This fitting joins an arm's link to its elbow. Origin: middle of the elbow axis; x along it, y back, z up.

- Link: starts at z 78. Inside it is 86 wide, between skins at y -51.5 and -18.5. M5 skin screws, front and back: x ±24.5 and ±37.5, z 85.
- Beam ears: outside x ±46. The folded beam lies behind y 10, above z 40.
- Spherical bearings: 8 x 16 x 8, outer ring 5 wide, at x ±39.5. Width errors mustn't brace them.
- Between x ±27: spring drums 25 across on the axis, and a storage drum 23 across on 5 mm axles at y -8, z 27.5.
- Latch arm: 10 wide, middle at x 61.5, 8 mm pivot at y -28, z 36; 2.3 kN.
- Stop screw: M5, facing forward, x -36, z 35; 1.4 kN.
- Cable combs: M4 at x ±43, y -46 and -30, z 72.
- Latch spring: 6 across, along y at x 61.5, z 47; its rear end is at y -10.
- Latch switches: two, stacked along x on the latch's shelf; M2 at y -49, z 46.6 and at y -50.2, z 53.
- Bonding strap: M3 from the back, x -33, z 73.

The open elbow holds 50 N m. 20 a year.

Bearings, latch and stop must keep their places relative to each other, so one block of 7075-T6 carries them all. It is milled in four set-ups.

A plug reaches 22 mm into the link, for bond and screws. Below it, two 18 mm thick legs slant back to the axis and leave the drums their room. The slanted part is about 23 mm deep. Even if one leg took all 50 N m, the stress would be 50,000 / (18 x 23² / 6), about 32 MPa. The latch also pulls 25.5 mm outside the right leg's middle, which adds up to 2,300 x 25.5 / (23 x 18² / 6), about 47 MPa. Together that is about 80 MPa, under a quarter of the yield strength of 7075-T6. A crossbar, 13 mm high and 8 mm thick, ties the legs in front of the storage drum. The window above it saves mass.

Each bearing seat has a shoulder and a groove for a retaining ring. The right seat is a press fit and locates. The left one is a sliding fit with 0.5 mm of travel either way.

The latch's shelf grows out of the right leg to x 56.35, 0.15 mm short of the arm, which keeps the pivot's overhang short. The stop's thread is in the left leg.

CAD program (build123d, mm):

```python
"""Link fitting."""

import math
from build123d import *

DISC_R = 43
ELBOW = Vector(0, 0, DISC_R)
ROOT = Vector(0, -35, 499)
PITCH = {2: 0.4, 3: 0.5, 4: 0.7, 5: 0.8, 6: 1, 8: 1.25, 10: 1}
PRESS = 0.02  # an undersize reamer, where a pin is pressed in
LEAD = 0.3  # lead-in of reamed holes
RING_D = 16
RING_W = 5
CLIP_GROOVE, CLIP_W = 16.8, 1.1
RING_FLOAT = 0.5  # the elbow's right bearing locates; the left one slides so far either way in its seat
AXLE_D = 5
ELBOW_STORE = (-8, 27.5)
ARM_L = 36
ARM_W = 10
ARM_TAIL = 19
TAIL_R = 6.5
LATCH_PIN = 8
PIVOT_D = 8
PIVOT_L = 20
ARM_PLAY = 0.15
LATCH_SPRING_D = 6
SEAT = 16
SPRING_POCKET = 2
SPRING_AT = 11
TAPPET_HEAD, TAPPET_GAP = 3.5, 1  # a hexagon bolt, screwed in or out to set the switches
TAPPET_REACH = TAIL_R + TAPPET_GAP + TAPPET_HEAD
SWITCH_PITCH = 6.5
SWITCH_PLUNGER = 1.5
SWITCH_FREE = 9.6
SWITCH_PRESS = 1.9
ELBOW_CAM_R = 24
ELBOW_CAM_X = 61.5
LATCH_DROP = 10.5
ELBOW_LATCH = (-ELBOW_CAM_R - LATCH_PIN / 2, ARM_L)
ELBOW_SHELF = ELBOW_CAM_X - ARM_W / 2 - ARM_PLAY
LINK = Vector(0, ROOT.Y, 121)
LINK_T, SKIN, EDGE = 36, 1.5, 4
CORE_T = LINK_T - 2 * SKIN
LINK_HALF = 47
LINK_FRONT, LINK_BACK = LINK.Y - LINK_T / 2, LINK.Y + LINK_T / 2
LINK_END = LINK.Z - ELBOW.Z
LOW_SCREWS = [(s * x, 7) for s in (-1, 1) for x in (24.5, 37.5)]
LEG_X, BEARING_X, BOSS_R = (27, 45), 39.5, 13
LEG_FRONT, CROSSBAR_Z, LINK_PLUG = -30, (27, 40), 22
ELBOW_STOP = (-36, 35)
FRONT_COMB_Y = -38
FRONT_COMB_SCREWS = 8
FRONT_COMB_FOOT = 72
X, Y, Z = Vector(1, 0, 0), Vector(0, 1, 0), Vector(0, 0, 1)


def polar(r, angle, centre=(0, 0)):
    return centre[0] + r * math.cos(math.radians(angle)), centre[1] + r * math.sin(math.radians(angle))


def tangent(point, r, side):
    """Where a line from point touches the circle r round the origin: side 1 anticlockwise from the point, -1 clockwise."""
    return polar(r, math.degrees(math.atan2(point[1], point[0]) + side * math.acos(r / math.hypot(*point[:2]))))


def at(point, way, x_dir=None):
    """The place whose z axis points along way."""
    way = Vector(way).normalized()
    return Location(Plane(Vector(point), x_dir or (Y if abs(way.X) > 0.9 else X - way * way.X), way))


def side_view(x):
    """Sketches in (y, z), extrudes toward +x."""
    return Plane.YZ.offset(x)


def front_view(y):
    """Sketches in (x, z), extrudes toward -y."""
    return Plane.XZ.offset(-y)


def outline(*corners, mode=Mode.ADD):
    """A polygon in the open sketch; a corner (a, b, r) is rounded."""
    turn = sum(p[0] * q[1] - q[0] * p[1] for p, q in zip(corners, corners[1:] + corners[:1]))
    face = Face(Wire.make_polygon([c[:2] for c in (corners if turn > 0 else corners[::-1])]))
    for c in corners:
        if len(c) == 3:
            face = face.fillet_2d(c[2], [face.vertices().sort_by_distance((*c[:2], 0))[0]])
    add(face, mode=mode)


def block(x, y, z, mode=Mode.ADD):
    with Locations(tuple(sum(span) / 2 for span in (x, y, z))):
        Box(*(abs(b - a) for a, b in (x, y, z)), mode=mode)


def spun(*profile):
    """A solid of revolution about z from (radius, z) corners."""
    return Solid.revolve(Face(Wire.make_polygon([(r, 0, z) for r, z in profile])), 360, Axis.Z)


def sink(points, way, *wall):
    """Cuts a round hole with that wall, (radius, depth) from the mouth down, at each point."""
    cutter = spun((0, wall[0][1]), *wall, (0, wall[-1][1]))
    add([at(p, way) * cutter for p in points], mode=Mode.SUBTRACT)


def drill(points, way, d, depth):
    sink(points, way, (d / 2, 0), (d / 2, depth))


def counterbore(points, way, d, depth):
    sink(points, way, (d / 2, 0), (d / 2, depth))


def ream(points, way, d, depth, through=True):
    """H7, with a lead-in; a blind one is drilled 1 deeper."""
    sink(points, way, (d / 2 + LEAD, 0), (d / 2, LEAD), (d / 2, depth), *([] if through else [(d / 2 - 0.1, depth), (d / 2 - 0.1, depth + 1)]))


def tap(points, way, m, depth, through=False):
    """A blind thread is drilled two pitches deeper."""
    core = (m - PITCH[m]) / 2
    sink(points, way, (m / 2, 0), (m / 2, depth), *([] if through else [(core, depth), (core, depth + 2 * PITCH[m])]))


def bearing_seat(point, way, deep, through, play=0):
    """Seat for a GE 8 C that lies so deep, with a shoulder and the groove of its retaining ring: a press seat, or H7 with that play on each side."""
    r, clip, floor = (RING_D if play else RING_D - PRESS) / 2, deep - play - RING_W - CLIP_W, deep + play
    sink([point], way, (r + LEAD, 0), (r, LEAD), (r, clip), (CLIP_GROOVE / 2, clip), (CLIP_GROOVE / 2, clip + CLIP_W), (r, clip + CLIP_W), (r, floor), (r - 1, floor), (r - 1, through))


def latch_point(pivot, along, toward_cam):
    """(y, z) of a point that lies along a latch arm from its pivot, and toward its cam or catch."""
    return pivot[0] + toward_cam, pivot[1] - along


def latch_block(pivot, shelf, along, half, *faces):
    """A block on the shelf, beside the arm's tail."""
    block((shelf, shelf + ARM_PLAY + ARM_W), [latch_point(pivot, along, f)[0] for f in faces], [latch_point(pivot, along + s * half, 0)[1] for s in (-1, 1)])


def switch_holes(place, x):
    return [(x, p.Y, p.Z) for p in ((place * Pos(s * SWITCH_PITCH / 2, 0)).position for s in (-1, 1))]


def latch_holes(pivot, shelf, switches, thin=0):
    """Pivot, switch screws and spring pocket in the shelf at x = shelf; a thin shelf is reamed through."""
    ream([(shelf, *pivot)], -X, PIVOT_D - PRESS, thin or PIVOT_L - ARM_W - 2 * ARM_PLAY, through=bool(thin))
    tap(switch_holes(switches, shelf), -X, 2, 5.2)
    counterbore([(shelf + ARM_PLAY + ARM_W / 2, *latch_point(pivot, -SPRING_AT, SEAT))], Y, LATCH_SPRING_D + 0.4, SPRING_POCKET)


ELBOW_SWITCHES = at((ELBOW_SHELF, *ELBOW_LATCH), X, -Z) * Rot(0, 0, LATCH_DROP) * Pos(SWITCH_PLUNGER - ARM_TAIL, SWITCH_PRESS - TAPPET_REACH - SWITCH_FREE)


def mirrored(half):
    return [*half, *((-c[0], *c[1:]) for c in half[::-1])]


FITTING_HALF = LINK_HALF - EDGE
FITTING_Y = (LINK_FRONT + SKIN, LINK_BACK - SKIN)
FITTING_STRAP = (-33, 73)

front, back = FITTING_Y
chin, nape, step = (LEG_FRONT, 7), (3, 42), 44
with BuildPart() as fitting:
    with BuildSketch(side_view(0)):
        outline((front, LINK_END + LINK_PLUG), (front, 67), (LEG_FRONT, step, 10.5), chin, tangent(chin, BOSS_R, 1), tangent(nape, BOSS_R, -1), nape, (back, 66, 10.5), (back, LINK_END + LINK_PLUG))
        Circle(BOSS_R)
    extrude(amount=LEG_X[1], both=True)
    for s in (-1, 1):
        block((s * FITTING_HALF, s * LEG_X[1]), (front, 20), (64, LINK_END + LINK_PLUG), mode=Mode.SUBTRACT)
    with BuildSketch(front_view(BOSS_R)):  # window above the crossbar, and the room of the drums below it
        outline(*mirrored([(LEG_X[0], CROSSBAR_Z[1], 4.2), (LEG_X[0], 67, 4.2), (18.5, 67), (18.5, LINK_END - 1, 4.2)]))
        outline(*mirrored([(LEG_X[0], -20), (LEG_X[0], CROSSBAR_Z[0], 4.2)]))
    extrude(amount=BOSS_R - front, mode=Mode.SUBTRACT)
    block((-LEG_X[0], LEG_X[0]), (LEG_FRONT + 8, BOSS_R), (0, 50), mode=Mode.SUBTRACT)
    with BuildSketch(front_view(-11)):  # slot in the right leg
        outline((31, -20), (41, -20), (41, CROSSBAR_Z[0] - 1, 4.2), (31, CROSSBAR_Z[0] - 1, 4.2))
    extrude(amount=20, mode=Mode.SUBTRACT)
    with BuildSketch(side_view(LEG_X[1])):  # shelf of the latch
        outline((-35, 27), (-19, 27), (-19, 41, 3.2), (-5, 41), (-5, 53), (-12, 58), (-54, 58), (-54, 42), (-35, 42, 3.2))
    extrude(amount=ELBOW_SHELF - LEG_X[1])
    latch_block(ELBOW_LATCH, ELBOW_SHELF, -SPRING_AT, 5, SEAT, SEAT + 5.5)
    for s in (-1, 1):
        bearing_seat((s * LEG_X[1], 0, 0), X * -s, LEG_X[1] - BEARING_X + RING_W / 2, LEG_X[1] - LEG_X[0], RING_FLOAT if s < 0 else 0)
        ream([(s * LEG_X[1], *ELBOW_STORE)], X * -s, AXLE_D - PRESS, LEG_X[1] - LEG_X[0])
        tap([(s * FITTING_HALF, FRONT_COMB_Y + t * FRONT_COMB_SCREWS, FRONT_COMB_FOOT) for t in (-1, 1)], X * -s, 4, 8.5)
        tap([(x, ROOT.Y + s * CORE_T / 2, LINK_END + z) for x, z in LOW_SCREWS], Y * -s, 5, 10)
    tap([(s * ELBOW_STOP[0], LEG_FRONT, ELBOW_STOP[1]) for s in (-1, 1)], Y, 5, 13)  # the stop screw takes the left one
    drill([(0, LEG_FRONT, sum(CROSSBAR_Z) / 2 - 1)], Y, 2, 8)
    drill([(-40, LEG_FRONT, z) for z in (10, 15)], Y, 2.5, 5)
    tap([(FITTING_STRAP[0], back, FITTING_STRAP[1])], -Y, 3, 7)
    latch_holes(ELBOW_LATCH, ELBOW_SHELF, ELBOW_SWITCHES)

result = fitting.part
```
